The left half of a robot's pointed nose is open at the front. This part fills the opening, lets cooling air in and carries a lamp.

Datum: x from the centre line, f forward from the hull's front wall, z above the ground, in mm.

- Opening corners (x, f, z): (0, 88, 490), (0, 88, 570), (229, 61, 523.6), (229, 61, 575.5). Thin steel plates border it above, below and at the outer end; at the centre line the right half's mirrored grille adjoins.
- It is held only from the 3 mm front wall, through 4.8 mm holes at (x, z) = (9, 530) and (221, 550), reached from inside the hull.
- Lamp: a self-adhesive strip, 204 × 14 × 2.5, along the lower edge, facing forward and up. Its two 1.6 mm wires leave its back 70 mm from its middle, toward the outer end, and go inward.
- Air: 100 m³/h. Stones must stay out.
- Rain, mud and sunlight.
- 40 a year.

Sloping edges, a tilted lamp seat, slots and two rearward posts would need a complicated mould for only 40 a year. I print the grille in PA12 powder as one piece.

The body is 16 mm deep and sits 1 mm inside the opening's edges. Over its 227 mm length a print varies by about 0.3%, or 0.7 mm, and sun that warms it by 40 °C makes it grow 0.8 mm more than the steel. That is 1.5 mm together, and the two end gaps total 2 mm; gaps of 0.2 to 0.3 mm would total only 0.5 mm, and the grille could jam. An 11 mm recess has slanted sides, and its lower side is a sill 14.6 mm wide, just enough for the 14 mm strip. A 5 mm hole passes the wires.

Nineteen slots, 4.5 mm wide at 10.6 mm pitch, keep stones out and leave bars 6.1 mm wide and 5 mm thick. Their open area is about 3,400 mm², so 100 m³/h passes at roughly 8 m/s. That is brisk, and the flow has to be tested.

Two 11 mm posts stand about 71 and 46 mm out of the body's back and reach the wall. Their 3.3 mm bores take tapping screws from inside, so no fastener shows in front.

The part in CadQuery (millimetres):

```python
"""Left grille. Y points backward, with the hull's front wall at y = -860, so f = -860 - y; x and z are as in the brief."""

import cadquery as cq

FRONT_Y = -860
TOP_Z = 588
BEAK_TIP_Y = -948
BEAK_CORNER = (229, -921)
BEAK_X, BEAK_TOP, BEAK_TIP_Z, BEAK_SIDE_Z, CHIN_Z = 432, TOP_Z, (570, 490), 537, 451
GRILLE_DEPTH, GRILLE_RECESS, GRILLE_SLOTS, GRILLE_PITCH, GRILLE_SLOT = 16, 11, 19, 10.6, 4.5
GRILLE_POSTS = [(9, 530), (221, 550)]
GRILLE_GAP = 1  # at every edge, for the print's scatter and its growth in the sun
FRONT_WALL = cq.Plane(origin=(0, FRONT_Y, 0), xDir=(1, 0, 0), normal=(0, -1, 0))


def brow_point(x, y):
    return cq.Vector(x, y, BEAK_TOP + (BEAK_TIP_Z[0] - BEAK_TOP) * (y - FRONT_Y) / (BEAK_TIP_Y - FRONT_Y))


def chin_point(x, y):
    return cq.Vector(x, y, CHIN_Z + (BEAK_SIDE_Z - CHIN_Z) * x / BEAK_X + (BEAK_TIP_Z[1] - CHIN_Z) * (y - FRONT_Y) / (BEAK_TIP_Y - FRONT_Y))


def grille_corners(sides, low, high, depth):
    """An outline on the grille's face, set in from its edges and sunk by depth."""
    plan = [(x, BEAK_TIP_Y + (BEAK_CORNER[1] - BEAK_TIP_Y) * x / BEAK_CORNER[0]) for x in (sides[0], BEAK_CORNER[0] - sides[1])]
    return [chin_point(*p) + cq.Vector(0, depth, low) for p in plan] + [brow_point(*p) + cq.Vector(0, depth, -high) for p in plan[::-1]]


GRILLE_MOUTH, GRILLE_FLOOR = grille_corners((4, 4), 3, 3, 0), grille_corners((13, 11), 13, 9, GRILLE_RECESS)
LIGHT_SEAT = sum([*GRILLE_MOUTH[:2], *GRILLE_FLOOR[:2]], cq.Vector()) / 4
LIGHT_LEAD = LIGHT_SEAT + (GRILLE_MOUTH[1] - GRILLE_MOUTH[0]).normalized() * 70


def outline(corners):
    return cq.Wire.makePolygon(corners, close=True)


def prism(corners):
    """The outline carried straight back by the grille's depth."""
    return cq.Solid.extrudeLinear(outline(corners), [], cq.Vector(0, GRILLE_DEPTH, 0))


grille = cq.Workplane(obj=prism(grille_corners((GRILLE_GAP, GRILLE_GAP), GRILLE_GAP, GRILLE_GAP, 0)))
grille = grille.cut(cq.Workplane(obj=cq.Solid.makeLoft([outline(GRILLE_MOUTH), outline(GRILLE_FLOOR)], True)))
for k in range(GRILLE_SLOTS):
    x = 17.5 + k * GRILLE_PITCH
    slot = prism(grille_corners((x, BEAK_CORNER[0] - x - GRILLE_SLOT), 15, 11, 1))
    grille = grille.cut(cq.Workplane(obj=slot))

for x, z in GRILLE_POSTS:
    length = FRONT_Y - grille_corners((x, 0), 0, 0, GRILLE_DEPTH - 2)[0].y
    grille = grille.union(cq.Workplane(FRONT_WALL).center(x, z).circle(5.5).extrude(length))
grille = grille.cut(cq.Workplane(FRONT_WALL).pushPoints(GRILLE_POSTS).circle(1.65).extrude(16))

grille = grille.cut(cq.Workplane("XZ", origin=LIGHT_LEAD.toTuple()).circle(2.5).extrude(GRILLE_DEPTH, both=True))

result = grille
```
